Petrol cap with a vent: the user shuts it for transport and opens it to run the engine. Design the knob. Heights are from the cap's top face, positions by radius and angle about the knob's axis.
- Cap wall: 2.5 mm thick, with a 7.3 mm hole on the axis; its underside can be reached during assembly.
- A rubber disc, 27 mm across and 2 mm thick, is glued on top. Its 2.5 mm vent hole lies at 8.2 mm and 0 degrees. A lip with a 6 mm bore rises round the axis to 3.5 mm.
- A fixed post, 6.2 mm across and 5 mm high, stands at 8.2 mm and 135 degrees.
- A relief valve, 5.8 mm across and 1.5 mm high, at 8.2 mm and -45 degrees, must stay uncovered in both positions.
- A quarter turn between firm stops. Shut, it holds 7 kPa.
- Petrol, rain, cold fingers.
- 30,000 a year.

The knob has to press on a small hole, yet turn easily. It is a PA6 cup, 28.6 mm across without its ribs, with walls of about 2 mm; its top stands 12 mm above the cap.

Two hollow pads hang inside it at radius 8.2 mm, opposite each other. They are drawn down to 1.55 mm, 0.45 mm into the rubber, which lifts the knob by 0.05 mm until the washer below meets the cap; 0.4 mm of squeeze remains. One closes round the vent hole; the other balances it, so the knob doesn't tilt.

The same pads make the stops. Pads and post are each 6.2 mm across, and at 45 degrees their centres are 6.3 mm apart. One pad meets the post at each end of the quarter turn. The relief valve stays about 0.3 mm clear of the nearest pad both times.

The 6.9 mm stem goes through the rubber lip and the cap, and ends 0.05 mm beyond the wall. A washer and a 3.5 mm screw clamp on the stem and not on the cap, so the knob stays free to turn. Its rim then stands 0.65 mm above the rubber, to let air in.

A smooth, round side would give cold, wet fingers nothing to grip, and wouldn't show whether the vent is shut. So a dozen ribs, 2 mm wide, run down the side. They are 1 mm high, but the one at 0 degrees is 3 mm high as a pointer, and reaches out to radius 17.3 mm. The cap's designer is asked for the words SHUT at 0 degrees and OPEN at 90 degrees, in letters 4 mm tall and raised by 0.4 mm, between radius 18.5 and 22.5 mm. The pads would also let the knob in half a turn out, so it is fitted with the pointer at SHUT.

The part in OpenSCAD (millimetres):

```openscad
/* Vent knob. One of its two pads shuts the vent hole; a quarter turn opens it. */

$fn = 96;

THIN = 2.5;  // the cap's wall, which the stem goes through
BOTH = [1, -1];
VENT_R = 8.2;
VENT_PAD = 3.1;

// A round, drafted feature through levels [height, radius].
module boss(levels, x = 0) {
    section = concat(
        [[0, levels[0][0]]],
        [for (l = levels) [l[1], l[0]]],
        [[0, levels[len(levels) - 1][0]]]
    );
    translate([x, 0, 0])
        rotate_extrude()
            polygon(section);
}

// A boss from bottom to top, each [height, radius], with its top edge rounded.
module rounded_boss(bottom, top, fillet, steps = 24) {
    draft = atan((bottom[1] - top[1]) / (top[0] - bottom[0]));
    arc_r = top[1] - fillet * tan(45 - draft / 2);
    arc_z = top[0] - fillet;
    boss(concat(
        [bottom],
        [for (i = [0:steps])
            let (a = draft + (90 - draft) * i / steps)
            [arc_z + fillet * sin(a), arc_r + fillet * cos(a)]]
    ));
}

module rib(length, width = 2, height = 6.4, taper = 2) {
    inset = 2 * height * tan(taper);
    translate([12.8 + length / 2, 0, 2.6])
        linear_extrude(height = height,
                       scale = [1 - inset / length, 1 - inset / width])
            square([length, width], center = true);
}

module knob() {
    difference() {
        union() {
            difference() {
                union() {
                    rounded_boss([2.6, 14.3], [11, 14], fillet = 4);
                    boss([[10, 8.8], [12, 8.2]]);
                }
                boss([[1, 12.4], [7, 12.2], [9, 10.6]]);
                boss([[11.2, 6.6], [13, 7]]);
            }

            for (k = [0:11]) {  // ribs for cold fingers; the high one, at 0 degrees, is the pointer
                high = k > 0 ? 1 : 3;
                rotate([0, 0, 30 * k])
                    rib(1.5 + high);
            }

            for (s = BOTH)
                boss([[1.55, VENT_PAD], [9.5, VENT_PAD + 0.08]], x = s * VENT_R);

            boss([[-THIN - 0.05, 3.4], [9.5, 3.55]]);
        }

        for (s = BOTH)
            boss([[1, 1.9], [8.5, 1.8]], x = s * VENT_R);

        boss([[-3, 1.42], [9.6, 1.29]]);
    }
}

knob();
```
